Please design the upper end wall of an indoor steel wall cabinet for electrical distribution, 4,000 a year. It closes the end of a folded channel and lets the installer bring in metal conduits where he needs them.

The channel is 505 mm wide inside. Measured from the building wall, its back sheet's inner face is at z = 1.5 mm and its front edge at z = 146. Along the front it has inward lips, 464 mm apart. Four No. 10-32 thread-forming screws come through its sides, 13 mm in from the end, at z = 35 and 111. They also carry the earth connection, because conduits earth many of the circuits.

Provide closed openings for one 2 in conduit (62.7 mm), six of 3/4 in (28.2 mm) and eleven of 1/2 in (22.2 mm). Locknuts need up to 8 mm round each hole. A closed opening must resist a hand's push of 100 N, yet give way to a hammer.

The conduits wanted differ from site to site, so all 18 openings are part-sheared knockouts. Each slug is cut free all round except at three evenly spaced ties, 3 mm wide and 0.3 mm thick. A push of 100 N anywhere on it loads no tie with more than 100 N, and at about 280 MPa in shear each holds 3 x 0.3 x 280 = 250 N. Pushed in the middle, the three part at 3 x 3 x 0.3 x 280 = 760 N, easy for a hammer.

Two opposite ties would hold 500 N in the middle, but off the line between them a slug would swing about them. There they would resist only 2 x 0.3 x 3² / 4 x 280 = 380 N mm, so 100 N would open any slug from 4 mm off that line, and 12 N at the rim would open the 2 in one.

The 1/2 in holes lie in a row at z = 35, 40 mm apart; the others share a row at z = 95. At least 17 mm of sheet stays between any two holes, enough for two locknuts side by side.

The wall is a shallow tray of 1.5 mm galvanised DX51D, punched on the turret press and bent on the brake. Its flanges make it 22 mm deep, and the front one ends 0.5 mm short of the channel's lips on each side. The side flanges take the screws in collars drawn 1.5 mm inward: 3 mm of thread instead of 1.5. Small tongues close the corners beyond the bend reliefs.

The part in CadQuery (millimetres):

```python
"""Knockout endwall."""

import cadquery as cq

SIDES = (-1, 1)
RELIEF = 1.6
NO10_PILOT = 4.4
COLLAR_H = 1.5  # drawn collars lengthen the threads in sheet
BOX_W = 508
BOX_D = 146
BOX_T, BOX_LIP = 1.5, 22
END_SCREW_IN = 13
END_SCREW_Z = (35, 111)
KNOCKOUTS = [(62.7, 95, (0,)), (28.2, 95, (-190, -135, -80, 80, 135, 190)), (22.2, 35, range(-200, 201, 40))]  # conduit 2, 3/4, 1/2 in: d, z, x
KNOCKOUT_SHEAR, KNOCKOUT_CRACK, KNOCKOUT_TIE = 1.2, 0.1, 3  # sheared right through but for three ties, each of which holds about 250 N


def span(size, middle=0):
    return middle - size / 2, middle + size / 2


def folded(plane, a, b, t, lip):
    """Section of sheet folded up at both ends, between its outer faces a and b; the inside radius is one thickness."""
    r = 2 * t  # outside radius
    return (
        plane.moveTo(a, lip)
        .lineTo(a, r)
        .tangentArcPoint((a + r, 0), relative=False)
        .lineTo(b - r, 0)
        .tangentArcPoint((b, r), relative=False)
        .lineTo(b, lip)
        .lineTo(b - t, lip)
        .lineTo(b - t, r)
        .tangentArcPoint((b - r, t), relative=False)
        .lineTo(a + r, t)
        .tangentArcPoint((a + t, r), relative=False)
        .lineTo(a + t, lip)
        .close()
    )


WALL_HALF, WALL_FLANGE = BOX_W / 2 - 1.5 * BOX_T, BOX_W / 2 - BOX_LIP - 0.5  # middle of a side flange; end of a long flange
WALL_SIDE_Y = span(BOX_D - 8 * BOX_T, BOX_D / 2)
WALL_CORNER_X, WALL_CORNER_Y = (WALL_FLANGE + RELIEF, WALL_HALF - 2.5 * BOX_T), span(BOX_D - 2 * BOX_T - 0.6, BOX_D / 2)


def make_blank_endwall():
    """Its outer face lies on z = 0, its flanges point to +z, and y is the depth of the box."""
    wall = folded(cq.Workplane("YZ"), BOX_T, BOX_D, BOX_T, BOX_LIP).extrude(WALL_FLANGE, both=True)
    side_half = WALL_HALF + BOX_T / 2
    wall = wall.union(
        folded(cq.Workplane("XZ", origin=(0, BOX_D / 2, 0)), -side_half, side_half, BOX_T, BOX_LIP)
        .extrude((WALL_SIDE_Y[1] - WALL_SIDE_Y[0]) / 2, both=True)
    )
    # tongues close the corners beyond the bend reliefs
    wall = wall.union(
        cq.Workplane("XY")
        .pushPoints([(s * sum(WALL_CORNER_X) / 2, BOX_D / 2) for s in SIDES])
        .rect(WALL_CORNER_X[1] - WALL_CORNER_X[0], WALL_CORNER_Y[1] - WALL_CORNER_Y[0])
        .extrude(BOX_T)
    )
    wall = wall.cut(
        cq.Workplane("XY")
        .pushPoints([(x, y) for x in span(2 * WALL_FLANGE + RELIEF) for y in WALL_SIDE_Y])
        .circle(RELIEF / 2)
        .extrude(BOX_T)
    )
    # screw holes in the side flanges, each drawn inwards to a collar
    screws = [(y, END_SCREW_IN) for y in END_SCREW_Z]
    for s in SIDES:
        wall = wall.union(
            cq.Workplane("YZ", origin=(s * (WALL_HALF - BOX_T / 2), 0, 0))
            .pushPoints(screws)
            .circle((NO10_PILOT + BOX_T) / 2)
            .extrude(-s * COLLAR_H)
        )
    return wall.cut(cq.Workplane("YZ").pushPoints(screws).circle(NO10_PILOT / 2).extrude(BOX_W / 2, both=True))


wall = make_blank_endwall()
for d, y, xs in KNOCKOUTS:
    points = [(x, y) for x in xs]
    wall = wall.cut(cq.Workplane("XY").pushPoints(points).circle(d / 2).extrude(BOX_T))
    # the slugs and their ties
    shear = cq.Workplane("XY", origin=(0, 0, KNOCKOUT_SHEAR)).pushPoints(points)
    slugs = shear.circle(d / 2 - KNOCKOUT_CRACK).extrude(BOX_T, combine=False)
    for x in xs:  # three ties, evenly spaced, so that a slug can't swing about them
        ties = (
            cq.Workplane("XY", origin=(x, y, KNOCKOUT_SHEAR))
            .polarArray((d - KNOCKOUT_TIE) / 2, 90, 360, 3)
            .rect(KNOCKOUT_TIE + KNOCKOUT_CRACK, KNOCKOUT_TIE)
            .extrude(BOX_T, combine=False)
        )
        slugs = slugs.union(ties)
    wall = wall.union(slugs)

result = wall
```
